The cables of a robot arm pass through a cast trough on the side of its turning body, then climb to the arm in a conduit. The trough's side wall is cut open so that they can be laid in. This part shields them there from knocks and weld spatter, and comes off for a cable change.

Positions are x forward from the turning axis and z above the floor.
- The trough's machined side face is flat. Its main opening spans x −60 to 100 from z 226 upward; a smaller one runs forward from x 80 above z 268.
- M6 threads, 13 mm deep, at (−83, 271) and (112, 228).
- The 30 mm conduit starts at (103, 290), leaning 20° forward. Its clip's screw is at (80, 298). Both lie at least 12 mm behind the face.
- Fixed parts on the base pass below, up to z = 208.5.

Make 800 a year.

Everything to be shielded lies behind one flat face, with 12 mm to spare, so the guard can be a flat plate without bends. I laser-cut it from 5 mm mild steel and powder-coat it. It spans a wide opening on only two screws, so it needs that stiffness against knocks.

The plate runs from x = −118 to 135, past both openings. Its lower edge is at z = 215, which leaves 6.5 mm over the fixed parts on the base.

The top edge is at 288 to 294 mm over the rear half and rises to a rounded peak of 321 mm near x = 50. From there it slopes down forward. That covers the clip's screw and the start of the conduit, and leaves the conduit free to lean forward above the edge.

Two 6.6 mm holes, far apart and at different heights, take the M6 screws. All outer corners are rounded, since people work beside them.

The model, in build123d:

```python
"""Cable guard."""

import math
from typing import NamedTuple
from build123d import *

SHOULDER_X, SHOULDER_Z = 150, 505
LEAD_IN = 0.8
ZERO_D = 12  # a gauge pin through the "zero" holes of two links masters the axis between them
DRILL_POINT = 140
PITCH = {3: 0.5, 4: 0.7, 5: 0.8, 6: 1, 8: 1.25, 10: 1.5, 12: 1.75, 16: 1.5}  # M16 x 1.5: cable glands, EN 60423
CLEARANCE = {3: 3.4, 4: 4.5, 5: 5.5, 6: 6.6, 8: 9, 10: 11, 12: 13.5}
COUNTERBORE = {4: 7.5, 5: 9.5, 6: 10.5, 10: 17.5, 12: 20}
WAY = {"+x": (1, 0, 0), "-x": (-1, 0, 0), "+y": (0, 1, 0), "-y": (0, -1, 0), "+z": (0, 0, 1), "-z": (0, 0, -1)}
CENTRE = [(0, 0)]


class Holes(NamedTuple):
    """Like holes in the face that looks toward `face` and lies `at` that coordinate."""

    face: str
    at: float
    spots: list  # the other two coordinates, in the order x, y, z
    d: float
    depth: float
    kind: str = "drill"  # drill, tap, ream, or bore: flat-bottomed
    through: bool = False
    counterbore: tuple = ()  # diameter, depth
    countersink: float = 0


def circle_of(pcd, angles, centre=(0, 0), first=0):
    """Spots on a pitch circle; `angles` is a list, or a number of even steps."""
    angles = [first + 360 * k / angles for k in range(angles)] if isinstance(angles, int) else angles
    return [(centre[0] + pcd / 2 * math.cos(math.radians(a)), centre[1] + pcd / 2 * math.sin(math.radians(a))) for a in angles]


def toward(spot, length, angle):
    return circle_of(2 * length, [angle], spot)[0]


def spin(spot, angle):
    return tuple(Vector(spot).rotate(Axis.Z, angle))[:2]


def corners_of(u0, u1, v0, v1, *radius):
    return [(u0, v0, *radius), (u1, v0, *radius), (u1, v1, *radius), (u0, v1, *radius)]


def seat(face, at, d, depth, centre=(0, 0)):
    """A bore that locates something, with its lead-in."""
    return Holes(face, at, [centre], d, depth, "bore", countersink=d + 2 * LEAD_IN)


def passing(holes, thickness, **more):
    """Clearance holes through a piece of that thickness which lies on tapped holes."""
    return Holes(holes.face, holes.at + thickness * sum(WAY[holes.face]), holes.spots, CLEARANCE[holes.d], thickness, through=True, **more)


class Frame(NamedTuple):
    square: float
    notch: float
    flange: float
    corner_d: float
    pilot_d: float
    pilot: float
    pcd: float
    screw: int
    shaft_d: float
    shoulder: float
    shaft: float
    key: tuple  # DIN 6885: width, height, length, depth in the shaft
    end_screw: int
    rotor_d: float
    brake: float
    encoder: float


FRAME_130 = Frame(128, 26, 12, 165, 110, 6, 145, 8, 24, 8, 45, (8, 7, 28, 4), 6, 64, 26, 46)


class Cycloid(NamedTuple):
    carrier_d: float
    carrier_spots: list
    carrier_screw: int
    body_d: float
    flange_d: float
    flange_from: float
    flange_to: float
    case_spots: list
    case_screw: int
    spigot_d: float
    spigot_to: float
    length: float
    face_ring: float  # bores of the two O-rings
    spigot_ring: float
    dowel_spots: list = []


RV_125 = Cycloid(160, circle_of(130, [q + a for q in range(0, 360, 90) for a in (-24, 0, 24)]), 12, 182, 221, 30, 54, circle_of(202, 12, first=15), 10, 186, 72, 80, 75, 181)
MOTOR_TO_CARRIER = 42
CARRIER_PILOT = 6
O_RING_CORD = 3
O_RING_GROOVE = 2.4
MOTOR_PLATE_D = 170
MOTOR_PLATE_T = 12
PLATE_PILOT_D = 70
RING_ROOM = 2 * O_RING_CORD + 2
LOCATING_SPOTS = circle_of(428, [50, 230])
J1_MOTOR_Z, J1_MOTOR_TURN = 287, 50
J1_CARRIER_Z = J1_MOTOR_Z - MOTOR_TO_CARRIER
CONDUIT_D = 30
TURRET_CONDUIT_D = 22
J1_CONDUITS = {1: CONDUIT_D, -1: TURRET_CONDUIT_D}  # by the side of y on which each loop lies
CLIP_EAR = 9
LOOP_R, LOOP_CLIP_ANGLE = 160, 158
LOOP_SCREWS = [toward((0, 0), LOOP_R - d / 2 - CLIP_EAR, side * LOOP_CLIP_ANGLE) for side, d in J1_CONDUITS.items()]
RIM_UNDERSIDE = 170
DECK_TOP = 287
TUB_TOP = 283
GUARD_Y = -260
GUARD_T = 5
GUARD = [(-118, 215, 14), (120, 215, 14), (136, 294, 8), (48, 323, 20), (4, 294, 15), (-50, 294, 10), (-60, 288, 10), (-118, 288, 3)]
CARRIER_Y = -110  # of J2 and J3
MOTOR_Y = CARRIER_Y + MOTOR_TO_CARRIER
CHEEK_INNER = -90
CHEEK_FACE = -116
WELL_LIP = -76
ZERO_SPOT = (163, 650)
PAD_D = 22
PAD_LENGTH = 26
PAD_SPIGOT = (10, 12)
J2_STOPS, J2_STOP_R, STRIKER_SIDES = (-106, 157), 139, (-23, 45)  # where the sides of the arm's lug meet the pads
J2_PAD_ANGLES = [(math.degrees(math.acos((x + math.copysign(PAD_D / 2, x)) / J2_STOP_R)) - stop) % 360 for x, stop in zip(STRIKER_SIDES, J2_STOPS)]
J2_STOP_SPOTS = circle_of(2 * J2_STOP_R, J2_PAD_ANGLES, (SHOULDER_X, SHOULDER_Z))
J2_RIB_TOP = -140
LIFT_TOP = 296
LIFT_UNDERSIDE = 272
LIFT_EARS, LIFT_DECK_SPOT = [((-68, -158), 90), ((165, 110), 180), ((165, -122), 180)], (-20, 108)  # spot, way to its root
SIDE_PAD_Y = 134
TURRET_CLIP_SEAT = 184
CONDUIT_START, CONDUIT_LEAN, CONDUIT_SEAT, CLIP_RIB = (103, 290), 20, -214, 12
TURRET_HOLES = {
    "J1 carrier seat": seat("-z", J1_CARRIER_Z - CARRIER_PILOT, RV_125.carrier_d, CARRIER_PILOT),
    "J1 plate recess": Holes("+z", DECK_TOP, CENTRE, MOTOR_PLATE_D + 2, MOTOR_PLATE_T, "bore"),
    "J1 ring": Holes("+z", J1_MOTOR_Z - MOTOR_PLATE_T, CENTRE, PLATE_PILOT_D + RING_ROOM, O_RING_GROOVE, "bore"),
    "J1 pilot": seat("+z", J1_MOTOR_Z - MOTOR_PLATE_T - O_RING_GROOVE, PLATE_PILOT_D, 28.5),
    "J1 carrier": Holes("+z", J1_MOTOR_Z - MOTOR_PLATE_T, [spin(s, J1_MOTOR_TURN) for s in RV_125.carrier_spots], CLEARANCE[12], 30, through=True, counterbore=(COUNTERBORE[12], 13)),
    "J1 motor": Holes("+z", J1_MOTOR_Z - MOTOR_PLATE_T, circle_of(FRAME_130.pcd, 4, first=45 + J1_MOTOR_TURN), 8, 19, "tap"),
    "J2 carrier seat": seat("-y", CHEEK_FACE, RV_125.carrier_d, CARRIER_PILOT, (SHOULDER_X, SHOULDER_Z)),
    "J2 plate recess": Holes("+y", WELL_LIP, [(SHOULDER_X, SHOULDER_Z)], MOTOR_PLATE_D + 8, 4, "bore"),
    "J2 ring": Holes("+y", MOTOR_Y - MOTOR_PLATE_T, [(SHOULDER_X, SHOULDER_Z)], PLATE_PILOT_D + RING_ROOM, O_RING_GROOVE, "bore"),
    "J2 pilot": seat("+y", MOTOR_Y - MOTOR_PLATE_T - O_RING_GROOVE, PLATE_PILOT_D, 28.5, (SHOULDER_X, SHOULDER_Z)),
    "J2 carrier": Holes("+y", MOTOR_Y - MOTOR_PLATE_T, [(SHOULDER_X + x, SHOULDER_Z + z) for x, z in RV_125.carrier_spots], CLEARANCE[12], 30, through=True, counterbore=(COUNTERBORE[12], 13)),
    "J2 motor": Holes("+y", MOTOR_Y - MOTOR_PLATE_T, circle_of(FRAME_130.pcd, 4, (SHOULDER_X, SHOULDER_Z), 45), 8, 19, "tap"),
    "J1 zero": Holes("-z", RIM_UNDERSIDE, LOCATING_SPOTS[:1], ZERO_D, 18, "ream", True),
    "J2 zero": Holes("+y", CHEEK_INNER + 3, [ZERO_SPOT], ZERO_D, 26, "ream", True),
    "saddles": Holes("-y", J2_RIB_TOP, J2_STOP_SPOTS, PAD_D, PAD_LENGTH, "bore"),
    "stops": Holes("-y", J2_RIB_TOP + PAD_LENGTH, J2_STOP_SPOTS, PAD_SPIGOT[0], 32, "ream", True),  # through, as they bolt the cheek down for milling
    "lifting ears": Holes("+z", LIFT_TOP, [spot for spot, _ in LIFT_EARS[:2]], 12, LIFT_TOP - LIFT_UNDERSIDE, "tap", True),  # for eyebolts DIN 580 or the shipping bracket
    "lifting boss": Holes("+z", LIFT_TOP, [LIFT_DECK_SPOT], 12, 22, "tap"),
    "fixture": Holes("-z", RIM_UNDERSIDE, circle_of(428, [-12, 20, 60, 85, 120]), 8.5, 18, through=True),
    "side pad": Holes("+y", SIDE_PAD_Y, corners_of(13, 105, 246, 276), 6, 6, "tap"),
    "lid": Holes("+z", TUB_TOP, [(-163, 144), (-218, 45), (-218, -45), (-112, -252), (-70, -254), (-98, -110)], 5, 16, "tap"),
    "guard": Holes("-y", GUARD_Y, [(-83, 271), (112, 228)], 6, 13, "tap"),
    "conduit clip": Holes("-y", CONDUIT_SEAT, [toward(CONDUIT_START, CONDUIT_D / 2 + CLIP_EAR, 180 - CONDUIT_LEAN)], 6, CLIP_RIB, "tap", True),
    "trunk clip": Holes("+z", TURRET_CLIP_SEAT, LOOP_SCREWS, 6, 12, "tap", True),
}


def plane(axis, at):
    """The sketch plane square to an axis; its coordinates are the other two, in the order x, y, z."""
    return {"x": Plane.YZ.offset(at), "y": Plane.XZ.offset(-at), "z": Plane.XY.offset(at)}[axis]


def outline(corners, inset=0):
    """A sketch through (u, v) or (u, v, radius), optionally moved in all round."""
    points = [Vector(c[:2]) for c in corners]
    if sum(a.cross(b).Z for a, b in zip(points, points[1:] + points[:1])) < 0:
        return outline(corners[::-1], inset)
    turns = []
    for k, corner in enumerate(corners):
        come, go = (points[k] - points[k - 1]).normalized(), (points[(k + 1) % len(points)] - points[k]).normalized()
        half = math.atan2(come.cross(go).Z, come.dot(go)) / 2
        inward = Vector(0, 0, 1).cross(come + go).normalized()
        tip = points[k] + inward * (inset / math.cos(half))
        radius = max(corner[2] - inset * math.copysign(1, half), min(corner[2], 3)) if len(corner) > 2 else 0
        reach = radius * abs(math.tan(half))
        turns.append((tip - come * reach, tip + inward * math.copysign(radius / math.cos(half) - radius, half), tip + go * reach))
    edges = []
    for before, arc in zip(turns[-1:] + turns, turns):
        edges.append(Edge.make_line(before[2], arc[0]))
        if arc[0] != arc[2]:
            edges.append(Edge.make_three_point_arc(*arc))
    return Face(Wire(edges))


def prism(sketch, axis, start, end, mode=Mode.ADD):
    """Extrudes a sketch between two places on an axis."""
    extrude(plane(axis, start) * sketch, amount=end - start, dir=WAY["+" + axis], mode=mode)


def places(holes, lift=0):
    """The mouth of each hole, z pointing out of it."""
    mouths = [plane(holes.face[1], holes.at).from_local_coords(spot) for spot in holes.spots]
    return [Plane(mouth, (0, 1, 0) if holes.face[1] == "x" else (1, 0, 0), WAY[holes.face]).offset(lift).location for mouth in mouths]


def pilot_drill(holes):
    """Diameter and full depth of the drill that goes first."""
    if holes.kind == "tap":
        return round((holes.d - PITCH[holes.d]) * 20) / 20, holes.depth + (0 if holes.through else 3 * PITCH[holes.d])
    if holes.kind == "ream":
        return holes.d - 0.25, holes.depth + (0 if holes.through else 1.5)
    return holes.d, holes.depth


def drill(*patterns):
    """Cuts patterns of holes, each with its counterbore or countersink and its drill point."""
    cutters = []
    for holes in patterns:
        r, (core, deep) = holes.d / 2, pilot_drill(holes)
        mouth = [(r, 0.5)]
        if holes.counterbore:
            wide, low = holes.counterbore
            mouth = [(wide / 2, 0.5), (wide / 2, -low), (r, -low)]
        elif holes.countersink:
            mouth = [(holes.countersink / 2 + 0.5, 0.5), (r, r - holes.countersink / 2)]
        if holes.through:
            floor = [(r, -holes.depth - 0.5), (0, -holes.depth - 0.5)]
        elif holes.kind == "bore":
            floor = [(r, -holes.depth), (0, -holes.depth)]
        else:
            step = [(r, -holes.depth), (core / 2, -holes.depth)] if core < holes.d else []
            floor = [*step, (core / 2, -deep), (0, -deep - core / 2 / math.tan(math.radians(DRILL_POINT / 2)))]
        cutter = Solid.revolve(Plane.XZ * outline([(0, 0.5), *mouth, *floor]), 360, Axis.Z)
        cutters += [place * cutter for place in places(holes)]
    add(cutters, mode=Mode.SUBTRACT)


with BuildPart() as guard:
    prism(outline(GUARD), "y", GUARD_Y - GUARD_T, GUARD_Y)
    drill(passing(TURRET_HOLES["guard"], GUARD_T))

result = guard.part
```
